At the top of a bottle jack, the cap closes the oil tank, guides the ram and ends its travel. Take the face that presses on the tank's upper gasket as datum. The gasket is 45.5 x 52 mm and 2 mm thick, and lies on a tank tube with a 46.4 mm neck. The cylinder, threaded M36 x 1.5 outside, ends 4 mm below the datum. A 23.9 mm chromed ram slides through, wiped by a 23.5 x 2 mm O-ring. Its piston, 27.3 mm across at the top edge, must stop 2.5 mm below the datum, with up to 34 kN. The saddle comes down to 11.5 mm above the datum, and the cap must stay under that. Air above the piston has to escape into the tank. The jack works outdoors; 50,000 caps are needed a year, each tightened with a spanner.

Ductile iron, sand cast with its hexagon, suits the stop load and saves milling flats on 50,000 pieces. The hexagon is 41 mm across flats with 1.5° draft; the rest is turned or drilled.

- The thread runs up to a relief, 3.5 mm high, under the roof. The cylinder ends 1.5 mm short of the roof, so tightening squeezes the gasket and never jams on the cylinder.
- About 9 mm of thread is engaged. Counting half of it as metal, 34 kN shears π x 34.4 x 4.5 = 486 mm² with 70 MPa.
- The 24 mm bore guides the ram over 11.2 mm, less a 2.7 mm groove. The groove is 27.2 mm across, which leaves 1.65 mm for the 2 mm cord.
- A 2 mm hole through the relief vents into the tank, above the track of the piston seal.
- The top is 11.2 mm above the datum, just under the saddle.

CAD program (FreeCAD, mm):

```python
"""Cap."""

import math

import FreeCAD as App
import Part
from FreeCAD import Vector

DRAFT = 1.5
CYLINDER_D = 36
FLANGE_D = 52
FLANGE_T = 2.5
CAP_H = 11.2
HEX_AF = 41
HEX_ROOT_R = 1
LIP_D = 29
MOUTH_D = 26
SPIGOT_D, SPIGOT_L = 46, 15.5
CAP_ROOF, CAP_RELIEF, VENT_D = -2.5, 3.5, 2
CAP_BORE, CAP_GROOVE_D, CAP_GROOVE_Z, CAP_GROOVE_W = 24, 27.2, 2, 2.7  # for O-ring 23.5 x 2
CAP_SPIGOT = [(SPIGOT_D / 2 - 1, -SPIGOT_L), (SPIGOT_D / 2, 1 - SPIGOT_L), (SPIGOT_D / 2, 0), (FLANGE_D / 2 - 0.4, 0), (FLANGE_D / 2, 0.4), (FLANGE_D / 2, FLANGE_T)]
CAP_CROWN = [(FLANGE_D / 2, 4), (HEX_AF / 2 - 0.5, 8.6), (LIP_D / 2 + 0.4, CAP_H - 1), (LIP_D / 2, CAP_H - 0.3), (LIP_D / 2 - 0.4, CAP_H), (MOUTH_D / 2, CAP_H)]
CAP_MOUTH = [(MOUTH_D / 2, CAP_H - 2), (CAP_BORE / 2, CAP_H - 2.5)]

thread_r, relief_z = CYLINDER_D / 2, CAP_ROOF - CAP_RELIEF
inside = [(thread_r + 0.5, -SPIGOT_L), (thread_r, 0.5 - SPIGOT_L), (thread_r, relief_z), (thread_r + 0.25, relief_z), (thread_r + 0.25, CAP_ROOF), (CAP_BORE / 2, CAP_ROOF)]


def hexagon(af, z):
    r = af / 2 / math.cos(math.radians(30))
    angles = [math.radians(60 * i) for i in range(6)]
    return [Vector(r * math.cos(a), r * math.sin(a), z) for a in angles]


def polygon_face(points):
    return Part.Face(Part.makePolygon(points + points[:1]))


profile = [Vector(x, 0, z) for x, z in CAP_SPIGOT + CAP_CROWN + CAP_MOUTH + inside[::-1]]
section = polygon_face(profile).revolve(Vector(0, 0, 0), Vector(0, 0, 1), 360)
flange = Part.makeCylinder(FLANGE_D / 2, FLANGE_T + SPIGOT_L, Vector(0, 0, -SPIGOT_L))
groove = Part.makeCylinder(CAP_GROOVE_D / 2, CAP_GROOVE_W, Vector(0, 0, CAP_GROOVE_Z))
# Vents the room above the piston to the tank, away from the seal's track
vent = Part.makeCylinder(VENT_D / 2, SPIGOT_D, Vector(0, 0, CAP_ROOF - CAP_RELIEF / 2), Vector(0, 1, 0))

bottom = hexagon(HEX_AF, FLANGE_T)
top = hexagon(HEX_AF - 2 * CAP_H * math.tan(math.radians(DRAFT)), FLANGE_T + CAP_H)
sides = [polygon_face([bottom[i - 1], bottom[i], top[i], top[i - 1]]) for i in range(6)]
hexagon_solid = Part.Solid(Part.Shell([polygon_face(bottom[::-1]), polygon_face(top)] + sides))

cap = hexagon_solid.fuse(flange).removeSplitter()
root = [
    e for e in cap.Edges
    if isinstance(e.Curve, (Part.Line, Part.LineSegment)) and abs(e.CenterOfMass.z - FLANGE_T) < 0.01
]
cap = cap.makeFillet(HEX_ROOT_R, root)
cap = cap.common(section).cut(groove).cut(vent).removeSplitter()

result = cap
Part.show(result)
```
